On a cargo drone's landing gear, a crossbar of 28 x 2 mm tube is joined to each 35 mm leg tube by two half shells that meet on the plane of both tube axes; design one half, its partner being the mirror image. Measured from the point where the axes cross, the bar runs inboard and its end stands 24 mm away, while the upper leg leans toward the bar at 75.3 degrees to it. A hard landing at 3 g spreads the legs and pulls 270 N along the bar, outdoors in dust, fertiliser and rain, and 2,000 of this half are needed a year.

The joint has to grip two undrilled tubes at an odd angle, so I mould it in glass-filled PA6: at 2,000 a year one tool forms both seats and all the holes.

Holding 270 N by friction takes 270 / (2 x 0.2) = 675 N of clamping, which a single M4 screw can supply. I use five, spread round both tubes. The half stops 0.2 mm short of the joint plane, so the shells close on the tubes before they touch each other.

The leg sleeve is 104 mm long with a 3.5 mm wall. The bar sleeve reaches 122 mm from the leg's axis, which leaves 98 mm of grip. A 1 mm shoulder locates the bar's end. A 3 mm flange fills the corners between the tubes and stiffens the joint against racking. The sleeve ends have 3 degrees of draft, so that core and cavity part cleanly, and inside corners are rounded to 1.5 mm.

The part in CadQuery (millimetres):

```python
"""Tee half b."""

from math import cos, degrees, radians, sin, tan
import cadquery as cq

CLEAR = {3: 3.4, 4: 4.5, 5: 5.5, 6: 6.6, 8: 9, 10: 11}
X, Y, Z = cq.Vector(1, 0, 0), cq.Vector(0, 1, 0), cq.Vector(0, 0, 1)
BOTH = (1, -1)
SHUT_OFF = 3  # draft of moulded walls in whose openings cavity and core meet
NOTCH = 1.5
SKID_D = 35
BAR_D = 28
BAR_WALL = 2
LEG_LEAN = 14.7
TEE_LEG, TEE_BAR, TEE_WALL, TEE_FLANGE, TEE_GAP, BAR_START = 52, 122, 3.5, 3, 0.2, 24
TEE_EAR = (-120, -90, 0, 29)


def on_y(y):
    """Workplane (x, z) at y; its normal is -y."""
    return cq.Workplane("XZ", origin=(0, y, 0))


def outline(*points):
    """A flange plate whose corners have the radius that a point gives as its third number."""
    plate = on_y(TEE_GAP).polyline([p[:2] for p in points]).close().extrude(-TEE_FLANGE)
    for p in points:
        if len(p) > 2:
            corner = cq.selectors.NearestToPointSelector((p[0], TEE_GAP + TEE_FLANGE / 2, p[1]))
            plate = plate.edges(corner).fillet(p[2])
    return plate


def boss(spot, way, d, length):
    return cq.Workplane(obj=cq.Solid.makeCylinder(d / 2, length, cq.Vector(spot), cq.Vector(way)))


def inside_corners(body):
    """The edges at which a solid's faces meet in a notch."""
    solid, notches = body.solids().val(), []
    for edge in solid.Edges():
        faces = edge.ancestors(solid, "Face").Faces()
        if len(faces) == 2:
            middle = edge.positionAt(0.5)
            a, b = (face.normalAt(middle) for face in faces)
            if degrees(a.getAngle(b)) > 25 and all(
                solid.isInside(middle + (a - b).normalized() * (k / 20)) for k in BOTH
            ):
                notches.append(edge)
    return notches


def beside_leg(x, z):
    """(x, z) in a leg frame of a place measured across and along the tube."""
    lean = radians(LEG_LEAN)
    return x * cos(lean) - z * sin(lean), x * sin(lean) + z * cos(lean)


TEE_SCREWS = [beside_leg(-28, 38), (-106, 22.5), beside_leg(-28, -42), beside_leg(26.5, -42), beside_leg(26.5, 42)]

hand = -1
hollow = True

leg = cq.Vector(-sin(radians(LEG_LEAN)), 0, cos(radians(LEG_LEAN)))
foot = leg * (-TEE_LEG - 5)
lean = Y * tan(radians(SHUT_OFF))  # draft of the sleeves' ends

# sleeves
part = boss(foot, leg, SKID_D + 2 * TEE_WALL, 2 * TEE_LEG + 10)
for k in BOTH:
    part = part.cut(boss(leg * (k * TEE_LEG), leg * k + lean, 100, 20))
part = (
    part.union(boss((0, 0, 0), X * -1, BAR_D + 2 * TEE_WALL - 0.4, TEE_BAR + 5))
    .cut(boss((-TEE_BAR, 0, 0), lean - X, 100, 20))
    .cut(on_y(TEE_GAP).rect(400, 400).extrude(50))
)

# flanges
flange = outline(
    beside_leg(0, 50),
    (*beside_leg(-31, 50), 4),
    (-66, 15),
    (-66, -15),
    (*beside_leg(-33, -50), 4),
    beside_leg(0, -50),
)
for k in BOTH:
    flange = flange.union(
        outline(
            beside_leg(0, k * 50),
            (*beside_leg(32, k * 50), 5),
            (*beside_leg(32, k * 35), 5),
            beside_leg(0, k * 28),
        )
    )
x0, x1, z0, z1 = TEE_EAR
ear = outline((x0, z0, 4), (x1, z0, 4), (x1, z1, 4), (x0, z1, 4))
part = part.union(flange).union(ear)
part = part.newObject(inside_corners(part)).fillet(NOTCH)

if hollow:
    part = (
        part.cut(boss(foot, leg, SKID_D, 2 * TEE_LEG + 10))
        .cut(boss((0, 0, 0), X * -1, BAR_D - BAR_WALL, BAR_START))  # a shoulder for the crossbar's end
        .cut(boss((-BAR_START, 0, 0), X * -1, BAR_D, TEE_BAR))
        .cut(on_y(0).pushPoints(TEE_SCREWS).circle(CLEAR[4] / 2).extrude(-2 * TEE_FLANGE))
    )
if hand < 0:
    part = part.mirror("XZ")

result = part
```
